Each side of a walking toy needs a crank that joins a small gear motor, deep in the body, to the legs outside. Distances are from the centre plane. The motor's plastic shaft ends at 18.4 mm. It is 5.4 mm in diameter, 3.6 mm over two flats that are 8.4 mm long, and has a 1.7 mm pilot hole, 8 mm deep, in its end. The gearbox face is at 9.5 mm, and a bracket with an 11.5 mm hole reaches to 12.5 mm. The body's side plate, from 45 to 48 mm, has a 10.4 mm round hole to run in. The first leg's inner face is at 56.6 mm and rubs there. Legs and links turn on an M3 screw at 12.5 mm radius, which the crank holds firmly. At stall the shaft gives 0.11 N m, and 9 N acts on that screw as far out as 64 mm. Indoor use, 3,000 a year.

Socket, bearing and arm belong in one piece, and at 3,000 a year I print it in PETG, which needs no tool. It stands on the arm's outer face, so the leg rubs on the smooth bed side and the socket opens upward.

The hub is 10 mm in diameter and 41.8 mm long. It turns in the side plate's hole and stops 0.7 mm short of the gearbox. Its socket is 8.2 mm deep, with 0.2 mm of play over the shaft and its flats. A 6 mm bore lets a countersunk tapping screw and its driver down to a 90° seat, which prints without support. The 2.5 mm web there is clamped to the shaft's end.

At stall the hub bends at the plate with 9 N × 18 mm / 85 mm³ = 1.9 MPa, safe even across print layers. The arm is 4.5 mm thick, with a 0.8 mm fillet at the hub. Its 4 mm hole takes a brass M3 insert, so the pin screw tightens on metal.

The part in build123d (millimetres):

```python
"""Crank. The arm stands on z = 0 and points along +x, the hub hangs below. z = 0 lies 52 mm from the centre plane, and +z points outward. It is printed on the arm's outer face, without supports."""

import math
from build123d import *

BOARD = 3
SCREW = 3
END_PLAY = 0.1  # between two faces that rub; each joint's lock nut sets it
CRANK_THROW = 12.5
INNER_Y = 45  # the side plates' inner faces
NUT_H = 2.4
TAPPER_HOLE = 2.4
SUNK_HEAD_D = 3.8
OUTER_Y = INNER_Y + BOARD
MIDDLE_Y = OUTER_Y + 2 * BOARD + NUT_H + 2 * END_PLAY
SHAFT_D = 5.4
SHAFT_FLATS = 3.6
SHAFT_SPAN = 36.8
FLAT_LENGTH = 8.4
HUB_D, HUB_WEB, HUB_BORE = 10, 2.5, 6
SOCKET_PLAY = 0.2
LEAD_IN = 0.4
ARM_HEEL_D, ARM_TIP_D, ARM_THICK, ROOT_RADIUS = 12, 10, 4.5, 0.8
INSERT_D = SCREW + 1
ARM_Y = MIDDLE_Y - END_PLAY - ARM_THICK
SOCKET_DEPTH = FLAT_LENGTH - 0.2
HUB_LENGTH = ARM_Y - SHAFT_SPAN / 2 + SOCKET_DEPTH
TOP = (Align.CENTER, Align.CENTER, Align.MAX)


def double_flat(diameter, flats):
    with BuildSketch(mode=Mode.PRIVATE) as section:
        Circle(diameter / 2)
        Rectangle(diameter + 1, flats, mode=Mode.INTERSECT)
    return section.sketch


lean = math.acos((ARM_HEEL_D - ARM_TIP_D) / 2 / CRANK_THROW)
root = Vector(math.cos(lean), math.sin(lean)) * ARM_HEEL_D / 2
tip = Vector(math.cos(lean), math.sin(lean)) * ARM_TIP_D / 2 + (CRANK_THROW, 0)
seat = SOCKET_DEPTH + HUB_WEB - HUB_LENGTH - SUNK_HEAD_D / 2  # apex of the screw's cone
with BuildPart() as crank:
    with BuildSketch():
        with BuildLine():
            heel = ThreePointArc(root, (-ARM_HEEL_D / 2, 0), (root.X, -root.Y))
            toe = ThreePointArc((tip.X, -tip.Y), (CRANK_THROW + ARM_TIP_D / 2, 0), tip)
            Line(heel @ 1, toe @ 0)
            Line(toe @ 1, heel @ 0)
        make_face()
    extrude(amount=ARM_THICK)
    Cylinder(HUB_D / 2, HUB_LENGTH, align=TOP)
    fillet(crank.faces().filter_by(Plane.XY).sort_by(Axis.Z)[1].inner_wires()[0].edges(), ROOT_RADIUS)
    with BuildSketch(Plane.XY.offset(-HUB_LENGTH)):  # socket for the TT motor's shaft, 5.4 with 3.6 flats
        add(double_flat(SHAFT_D + SOCKET_PLAY, SHAFT_FLATS + SOCKET_PLAY))
    extrude(amount=SOCKET_DEPTH, mode=Mode.SUBTRACT)
    with BuildSketch(Plane.XZ):  # the crank screw and its driver go down this bore; the 90 degree seat leads the screw in
        Polygon((0, seat), (HUB_BORE / 2, seat + HUB_BORE / 2), (HUB_BORE / 2, ARM_THICK), (0, ARM_THICK), align=None)
    revolve(axis=Axis.Z, mode=Mode.SUBTRACT)
    for end in (0, -1):
        chamfer(crank.edges().group_by(Axis.Z)[end], LEAD_IN)
    Hole(TAPPER_HOLE / 2)
    with Locations((CRANK_THROW, 0)):
        Hole(INSERT_D / 2)
    chamfer(crank.edges(Select.LAST).filter_by(GeomType.CIRCLE).sort_by(Axis.Z)[0], LEAD_IN)

result = crank.part
```
